Driven pulley at the foot of a robot's turning shaft, in air. Datum: shaft axis and the top face of the carriage beneath.

- Shaft: plain, 12 mm, coming from above and ending 3 mm over the datum. Grip it without play at any angle, working from below before the carriage is fitted. A 14.8 mm collar on the shaft ends 18.8 mm over the datum, and the pulley stands against it.
- Belt: 5GT, 15 mm wide, from a 24-tooth pulley; the ratio is 2:1.
- Torque: 12 N m.
- Room: 19.6 mm high, 86 mm across, including a separate 1.2 mm belt flange at each end (56 mm bore, four M2 screws on a 64 mm circle).
- An M4 dog must hang below at 32 mm radius, through a hole in the lower flange, to meet a stop in the carriage.
- An M6 stop pin must stand up at 22 mm radius, 210° round from the dog (anticlockwise from above), into a slot in the pulley above, which its own drive turns with up to 12 N m.
- Quantity: 100 a year.

Twice 24 gives 48 teeth, 75 mm over the tips. The pulley is turned from toothed 6061 bar, so no teeth need cutting here, and hard anodised against belt wear.

Teeth 15.6 mm wide leave 0.3 mm each side of the belt. With a 1.2 mm spigot at each end for the flanges the width is 18 mm, which leaves 0.8 mm above and below in the room given.

A key would leave play and fix the angle. I use a keyless locking bush, 12 x 22 mm, which grips 22 N m against the 12 needed. Its seat opens downward and is 15.5 mm deep, so the bush's screw heads end flush with the underside.

The dog's M4 thread is 10 mm deep and takes 12 / 0.032 = 375 N at the stop from its own drive. With the pulley above pushing the same way through the pin it takes twice that, 750 N. This puts 97 MPa of shear on the screw's 7.75 mm² core, which it bears with its head tight on the flange. The pin's M6 thread is 8.5 mm deep and sees 12 / 0.022 = 545 N. Both lie between the bush and the tooth roots.

CAD program (CadQuery, mm):

```python
"""Turn pulley. z = 0 is its underside, 0.8 mm over the carriage."""

import math
import cadquery as cq

PITCH = {2: 0.4, 2.5: 0.45, 3: 0.5, 4: 0.7, 5: 0.8, 6: 1, 8: 1.25}
SLIP = 0.03
LOOSE = 0.2
LEAD_IN, EDGE = 0.5, 0.3
DRILL_POINT = 140
PROFILES = {"5GT": (5, 0.57, 1.97, 0.5)}  # low-backlash forms: pitch, pitch line over the tips, groove depth, tip radius
GT_GROOVE_R, GT_FLARE = {"5GT": 1.44}, 12
LARGE_TEETH = 48
TEETH_W = 15.6
PULLEY_FLANGE = 1.2
PULLEY_SPIGOT_D = 56
FLANGE_SCREW_R = 32
WHEEL_W = TEETH_W + 2 * PULLEY_FLANGE
BUSH_D, BUSH_L, BUSH_HEADS = 22, 13, 2.5  # keyless locking bush 12 x 22
DOG_R = 32
STOP_THREAD = 6
LIMIT_PIN_R = 22
LIMIT_PIN_ANGLE = 210
SHAFT_D = 12


def polar(r, angle):
    return r * math.cos(math.radians(angle)), r * math.sin(math.radians(angle))


def circle_of(r, count, start=0):
    return [polar(r, start + k * 360 / count) for k in range(count)]


def above(z, points=((0, 0),)):
    """Holes or screws that enter a face from above."""
    return [cq.Location((x, y, z)) for x, y in points]


def below(z, points=((0, 0),)):
    return [cq.Location((x, y, z), (180, 0, 0)) for x, y in points]


def tip_r(teeth, profile):
    pitch, cord = PROFILES[profile][:2]
    return teeth * pitch / (2 * math.pi) - cord


FLANGE_SCREWS = circle_of(FLANGE_SCREW_R, 4, 45)
UPPER_FLANGE_SCREWS = circle_of(FLANGE_SCREW_R, 4, 30 - 45)


def point_of(d):
    return d / 2 / math.tan(math.radians(DRILL_POINT / 2))


def bored(places, *steps):
    """Holes of revolution, given as (diameter, depth) from the mouth inward."""
    points = [(0, 0), *steps] + [(0, steps[-1][1])] * bool(steps[-1][0])
    hole = (
        cq.Workplane("XZ")
        .polyline([(d / 2, -z) for d, z in points])
        .close()
        .revolve(360, (0, 0, 0), (0, 1, 0))
        .val()
    )
    return cq.Workplane().newObject([hole.moved(place) for place in places])


def tapped(places, d, depth, lead=0):
    """Blind threads, drilled three pitches deeper."""
    core, end = d - PITCH[d], depth + 3 * PITCH[d]
    mouth = [(d + 2 * lead, 0)] if lead else []
    return bored(places, *mouth, (d, lead), (d, depth), (core, depth), (core, end), (0, end + point_of(core)))


def toothed_bar(teeth, profile, length):
    """Pulley stock: round-bottomed grooves with flared flanks and rounded tips."""
    tip, (depth, rounding), radius = tip_r(teeth, profile), PROFILES[profile][2:], GT_GROOVE_R[profile]
    (x, y), (dx, dy) = polar(radius, 90 + GT_FLARE), polar(depth, GT_FLARE)
    groove = (
        cq.Workplane("XY")
        .moveTo(x, -y)
        .lineTo(x + dx, -y - dy)
        .lineTo(x + dx, y + dy)
        .lineTo(x, y)
        .threePointArc((-radius, 0), (x, -y))
        .close()
        .extrude(length)
        .val()
    )
    grooves = (
        cq.Workplane("XY")
        .polarArray(tip - depth + radius, 0, 360, teeth)
        .eachpoint(lambda place: groove.moved(place))
    )
    return (
        cq.Workplane("XY")
        .circle(tip)
        .extrude(length)
        .cut(grooves)
        .edges("|Z")
        .filter(lambda e: math.hypot(e.Center().x, e.Center().y) > tip - 0.01)
        .fillet(rounding)
        .rotate((0, 0, 0), (0, 0, 1), 180 / teeth)  # a tooth on +x
    )


# The teeth between two spigots
spigot = (
    cq.Workplane("XY")
    .circle((PULLEY_SPIGOT_D - SLIP) / 2)
    .extrude(WHEEL_W)
    .faces("|Z")
    .edges()
    .chamfer(EDGE)
)
wheel = toothed_bar(LARGE_TEETH, "5GT", TEETH_W).translate((0, 0, PULLEY_FLANGE)).union(spigot)

# The threads for both flanges
flange_screws = below(PULLEY_FLANGE, FLANGE_SCREWS) + above(WHEEL_W - PULLEY_FLANGE, UPPER_FLANGE_SCREWS)
wheel = wheel.cut(tapped(flange_screws, 2, 5.5, EDGE))  # lead-in so that the screw's head lands on the thin flange alone

bush_end = BUSH_L + BUSH_HEADS
shaft_bore = SHAFT_D + LOOSE
pulley = (
    wheel
    .cut(bored(
        below(0),
        (BUSH_D + 2 * LEAD_IN, 0),
        (BUSH_D, LEAD_IN),
        (BUSH_D, bush_end),
        (shaft_bore, bush_end),
        (shaft_bore, WHEEL_W),
    ))
    .cut(tapped(below(PULLEY_FLANGE, [(DOG_R, 0)]), 4, 10))
    .cut(tapped(above(WHEEL_W, [polar(LIMIT_PIN_R, LIMIT_PIN_ANGLE)]), STOP_THREAD, 8.5))
)

result = pulley
```
